This is the base of a lifting mast on a driverless stacker, 200 a year. Datum: the ram's axis; x across, y forward.

Two channel uprights, 111 mm deep with 45 mm flanges, stand on it. Their backs are at x ±300 and they are centred on y 0. It sits on a 20 mm floor plate with M16 threads at x ±140, y −20 and +30, and 12 mm dowels at x ±200, y −35. The ram rests on it through a hard ring, 36 mm outside and 23.2 inside. The ram's 20.5 mm spigot passes down to 3 mm above the floor plate and must be free to tilt. Two shoulder screws with 13 mm of M8 thread hold the ram at x ±46.

The ram presses with up to 37 kN, and the mast pushes rearward with 9.5 kN. Room: x ±304, y −80 to +60. The moving stage comes down to 19 mm above the floor plate.

The ram's force goes straight down into the floor plate, so this part works in compression and need not be a beam. Under the ring, 37 kN on 595 mm² is about 62 MPa.

That allows a 15 mm S355 plate. It leaves 4 mm below the moving stage, and it is just deep enough for the 13 mm M8 threads.

The outline is 600 x 137 mm: flush with the uprights' backs, so that they can be welded on, and 3 mm short of the room's rear limit. The ram's hole is 23 mm, which gives the 20.5 mm spigot 1.25 mm all round to tilt.

Bolt holes are 17.5 mm and dowel holes 12.3 mm. The dowels therefore set the mast's place as it is lowered, and the four M16 bolts clamp it. Laser cutting and drilling suit 200 plates a year.

The model, in build123d:

```python
"""Mast foot. The ram's axis, the brief's datum, stands here at x 0, y 185; the underside is z 0."""

from build123d import *

BAY_BACK = 245
WELL_Y = 105
MAST_Y = 185
OUTER_X = 300
FOOT_T = 15
FOOT_BOLTS = [(x, y) for x in (-140, 140) for y in (165, 215)]
FOOT_DOWELS, DOWEL = [(x, 150) for x in (-200, 200)], (12, 28)
RAM_SOCKET = 23
RAM_SCREW_X = 46
SIDES = (-1, 1)
CLEAR = {3: 3.4, 4: 4.5, 5: 5.5, 6: 6.6, 8: 9, 10: 11, 12: 13.5, 16: 17.5}  # ISO 273
CUT = Mode.SUBTRACT


def both(half):
    """A whole outline from either half."""
    return [*half, *((-p[0], *p[1:]) for p in reversed(half))]


def outline(corners):
    """A sketch through corners (x, y) or (x, y, radius)."""
    with BuildSketch() as sketch:
        Polygon(*(c[:2] for c in corners), align=None)
        for x, y, radius in (c for c in corners if len(c) == 3):
            fillet(sketch.vertices().sort_by_distance((x, y, 0))[0], radius)
    return sketch.sketch


def holes(spots, d):
    """Round holes in the open sketch."""
    with Locations(*spots):
        Circle(d / 2, mode=CUT)


with BuildPart() as p:
    with BuildSketch():
        add(outline(both([(OUTER_X, WELL_Y + 3, 6), (OUTER_X, BAY_BACK, 6)])))
        holes(FOOT_BOLTS, CLEAR[16])
        holes(FOOT_DOWELS, DOWEL[0] + 0.3)
        holes([(0, MAST_Y)], RAM_SOCKET)
        holes([(s * RAM_SCREW_X, MAST_Y) for s in SIDES], 8)
    extrude(amount=FOOT_T)

result = p.part
```
